Two amber lamps give a toy rover its face. They are never lit, but they should look deep and glassy from the front. One shape must serve both sides.

Each sits in a window in a white 2 mm plastic skin. At the level of the lens's shoulder, which keeps within 0.7 mm of the skin's curved face, the window is 38 × 6 mm with 2.2 mm corners, and it narrows inward at 6° a side. The lens goes in from the front. Behind the skin nothing is in the way for 4 mm. In front it may stand up to 3 mm proud.

Loads are fingers and bumps into furniture. Nothing may come loose for a child to swallow. Indoor use; 200,000 a year.

I mould it in tinted polycarbonate, which is clear and takes bumps without cracking. The back is a plug 1.8 mm deep with the window's own 6° taper. It centres itself, can't be pushed through, and offers a full ring of surface for cement.

The front stands 2.2 mm proud of the shoulder, and so at most 2.9 mm proud of the skin. Its ends slope in by 2.5 mm and its top edges are rounded by 1.1 mm, so furniture slides off and the slopes catch the light.

A solid lens would be 4 mm thick and would sink in the middle. I hollow it from behind to 0.3 mm above the shoulder, which leaves 1.9 mm of front and a rim of 1.4 to 1.8 mm. Under the sloping ends the wall thins to 1.0 mm, but the hollow is only 2.4 mm wide there, with the rim on three sides, so it still takes a bump. The shape is symmetrical end to end, so one cavity serves both sides. The mould parts at the shoulder, and the gate is on the hidden back of the rim.

The model, in build123d:

```python
"""Lamp lens."""

import math
from build123d import *

THIN = 1.6
DRAFT = 1
FINE = 0.6
LEAD_IN = 0.3
LAMP_L = 38
LAMP_H = 6
LAMP_R = 2.2
LAMP_PROUD = 2.2
LAMP_BEVEL = 2.5
LAMP_SEAT = 1.8
LAMP_TAPER = 6


def lean(height, angle=DRAFT):
    return height * math.tan(math.radians(angle))


def block(xs, ys, root_z, tip_z, r=0, angle=FINE):
    """A pad, rib or pocket of these sizes at its root, which narrows to its tip."""
    with BuildSketch(Plane.XY.offset(root_z)) as outline:
        with Locations((sum(xs) / 2, sum(ys) / 2)):
            Rectangle(abs(xs[1] - xs[0]), abs(ys[1] - ys[0]))
        if r:
            fillet(outline.vertices(), r)
    return Solid.extrude_taper(outline.sketch.face(), (0, 0, tip_z - root_z), angle) if angle and r else prism(outline.sketch.face(), tip_z - root_z, angle)


def prism(face, height, angle):
    if not angle:
        return Solid.extrude(face, (0, 0, height))
    box, inset = face.bounding_box(), lean(abs(height), angle)
    plane = Plane((box.center().X, box.center().Y, box.min.Z + height))
    return Solid.make_loft([Wire.make_rect(box.size.X, box.size.Y, plane.offset(-height)), Wire.make_rect(box.size.X - 2 * inset, box.size.Y - 2 * inset, plane)], True)


def lamp_seat(front, back):
    """The tapered seat of a lamp lens, from front to back of the lens's shoulder."""
    grow = lean(front, LAMP_TAPER)
    return block((-LAMP_L / 2 - grow, LAMP_L / 2 + grow), (-LAMP_H / 2 - grow, LAMP_H / 2 + grow), front, -back, LAMP_R + grow, LAMP_TAPER)


with BuildPart() as lens:
    with BuildSketch():
        RectangleRounded(LAMP_L, LAMP_H, LAMP_R)
    with BuildSketch(Plane.XY.offset(LAMP_PROUD)):
        RectangleRounded(LAMP_L - 2 * LAMP_BEVEL, LAMP_H - 1, LAMP_R)
    loft()
    fillet(lens.edges().group_by(Axis.Z)[-1], LAMP_PROUD / 2)
    add(lamp_seat(0, LAMP_SEAT))
    add(block((-LAMP_L / 2 + THIN, LAMP_L / 2 - THIN), (-LAMP_H / 2 + THIN, LAMP_H / 2 - THIN), -LAMP_SEAT, LEAD_IN, 1, LAMP_TAPER), mode=Mode.SUBTRACT)

result = lens.part
```
